- Inside a robot's forearm, loose cables lie beside a spinning shaft. This part keeps them apart.
- Shaft: Ø32, up to 3,750 rpm.
- Support: only at the rear, in the hub of a motor carrier. The hub has a Ø38 bore, 16 mm deep, concentric with the shaft.
- Datum: the hub's front face. Cables lie against the guard from there to the far edge of their entry hole, 284 mm ahead.
- Side load from the cables: up to 50 N, anywhere along the length.
- The guard must never touch the shaft.
- One in each arm; 300 a year.

A tube held at one end does the job, and aluminium keeps it light. It is turned from 6063 tube, 40 mm outside and 35 inside, so 1.5 mm of air remains round the shaft.

It reaches 310 mm ahead of the hub, 26 mm past the cable entry. With 50 N at the tip it bends by 50 × 310³ / (3 × 70,000 × 52,000) = 0.14 mm.

The rear 16 mm is turned to Ø37.95 and glued into the hub with retaining compound. The step to Ø40 sets the depth against the hub's face. If the tube set as crooked as its 0.05 mm of play allows, the tip would be about 1 mm off, which still clears the shaft. A 0.5 mm chamfer leads the spigot in.

CAD program (FreeCAD, mm):

```python
"""Shaft guard."""

import FreeCAD as App
import Part
from FreeCAD import Vector

GUARD_D = 40
GUARD_BORE = 35
GUARD_FIT = 38
GUARD_SEAT = 16
GUARD_L = 310
GUARD_LEAD = 0.5
SHAFT_GUARD = [(GUARD_BORE, -GUARD_SEAT), (GUARD_FIT - 0.05 - 2 * GUARD_LEAD, -GUARD_SEAT),
               (GUARD_FIT - 0.05, -GUARD_SEAT + GUARD_LEAD), (GUARD_FIT - 0.05, 0),
               (GUARD_D, 0), (GUARD_D, GUARD_L), (GUARD_BORE, GUARD_L)]


def half_section(profile):
    points = [Vector(d / 2, 0, z) for d, z in profile]
    return Part.Face(Part.makePolygon([*points, points[0]]))


def turned(profile):
    return half_section(profile).revolve(Vector(0, 0, 0), Vector(0, 0, 1), 360)


result = turned(SHAFT_GUARD)
Part.show(result)
```
